Hold a satellite receiver behind a drone's tail, facing the sky. Its angle is set once, by tightening two screws, and must then stay.

Take the pivot's middle as datum: x sideways, y aft, z up. Two lugs stand at the sides with inner faces 24.5 mm apart. Through each comes a 2.2 mm tapping screw along the pivot, reaching in to x ±6.7. The tail's wall is 4.5 mm ahead of the pivot.

The receiver is a board 20 mm square and 3.5 thick, with a 15 mm square aerial standing 4 mm higher; nothing may rise beside the aerial's top. It weighs 7 g and lies on a 14 mm square of foam tape, 1.5 thick. Its lead leaves toward the tail.

Weather is -20 to 40 °C, with steady vibration. Keep it light, since it hangs at the far end. We need 2,000 a year.

The load is a 7 g receiver, so the screws' bite and the fit between the lugs decide the shape. Glass-filled nylon takes tapping screws and is moulded to a light tray.

The tray is 24.6 mm wide at its parting line and a little less at the pivot, so the lugs' faces bear on it and friction holds the angle.

Each screw needs solid material from the side in to x 6.7. Under the floor I leave two skids that begin at x 6.4 beside the pivot and narrow to about 2 mm toward the rear. The rest is hollowed out, down to a 1.4 mm floor. The 1.8 mm pilot holes are drilled in a jig, which saves slides in the mould.

The pocket is 20.4 mm square. Its walls end at z 9, half a millimetre above the board, and the aerial stands free over them. A gap 5 mm wide in the front wall passes the lead. Both side walls are notched.

CAD program (build123d, mm):

```python
"""GPS cradle."""

import math
from build123d import *

PILOT = 1.8
WALL = 1.4
CRADLE_HALF = 12.3
GPS_W = 20
GPS_Y = 10
GPS_Z = 5
CRADLE_NOTCH = [(6, 10), (8.5, 6.5), (12.5, 6.5), (15, 10)]
FOAM_T = 1.5
LOW = (Align.CENTER, Align.CENTER, Align.MIN)


def whole(half):
    """An outline from its half on the +x side."""
    return [*half, *((-x, y) for x, y in reversed(half) if x)]


def shape(points, radius=0.0, inside=None):
    """A polygon as a face; its outside corners are rounded by radius and its inside ones by inside."""
    pts = [Vector(*p) for p in points]
    if sum(a.X * b.Y - b.X * a.Y for a, b in zip(pts, pts[1:] + pts[:1])) < 0:
        pts.reverse()
    corners = []
    for a, b, c in zip(pts[-1:] + pts, pts, pts[1:] + pts[:1]):
        u, v = (a - b).normalized(), (c - b).normalized()
        r, half = radius if inside is None or u.cross(v).Z < 0 else inside, math.radians(u.get_angle(v)) / 2
        corners.append((b + u * r / math.tan(half), b + (u + v).normalized() * (r / math.sin(half) - r), b + v * r / math.tan(half)) if r else (b, b, b))
    edges = []
    for (p, q, r), following in zip(corners, corners[1:] + corners[:1]):
        edges += [Edge.make_three_point_arc(p, q, r)] if p != r else []
        edges.append(Edge.make_line(r, following[0]))
    return Face(Wire(edges))


def side_view(x):
    """A plane across the aircraft at x, on which points are (y, z)."""
    return Plane.YZ.offset(x)


def prism(face, plane, length, taper=0):
    with BuildPart() as bar:
        with BuildSketch(plane):
            add(face)
        extrude(amount=length, taper=taper)
    return bar.part


def across(points, half=40, radius=0.0):
    """A side view's outline carried across the aircraft."""
    return prism(shape(points, radius), side_view(-half), 2 * half)


CRADLE_PARTING = GPS_Z - FOAM_T


def cradle_moulding():
    """The satellite receiver's tray; the origin lies on its pivot."""
    plan, z = shape(whole([(CRADLE_HALF, -3.2), (CRADLE_HALF, 23.5)])), CRADLE_PARTING
    with BuildPart() as cradle:
        for height in (6, -8):
            extrude(Pos(0, 0, z) * plan, amount=height, taper=0.7)
        add(across([(-3.3, z), (-2.8, -2), (0, -3.4), (17, -2.3), (23.6, z), (22, 9), (-2.4, 9)]), mode=Mode.INTERSECT)
        with BuildSketch(Plane.XY.offset(GPS_Z - FOAM_T)):
            with Locations((0, GPS_Y)):
                RectangleRounded(GPS_W + 0.4, GPS_W + 0.4, 1)
        extrude(amount=6, taper=-1, mode=Mode.SUBTRACT)
        with BuildSketch(Plane.XY.offset(GPS_Z - FOAM_T - WALL)):  # two skids are left underneath
            add(shape(whole([(6.4, -6), (6.4, 2.5), (8.4, 6), (10.3, 20), (10.3, 26)])))
        extrude(amount=-7, taper=-1, mode=Mode.SUBTRACT)
        with Locations((0, -2, GPS_Z + 0.5)):
            Box(5, 5, 5, align=LOW, mode=Mode.SUBTRACT)  # the lead leaves here
        add(across(CRADLE_NOTCH), mode=Mode.SUBTRACT)
    return cradle.part


with BuildPart() as cradle:
    add(cradle_moulding())
    with Locations(Rot(0, 90, 0)):
        Cylinder(PILOT / 2, 30, mode=Mode.SUBTRACT)

result = cradle.part
```
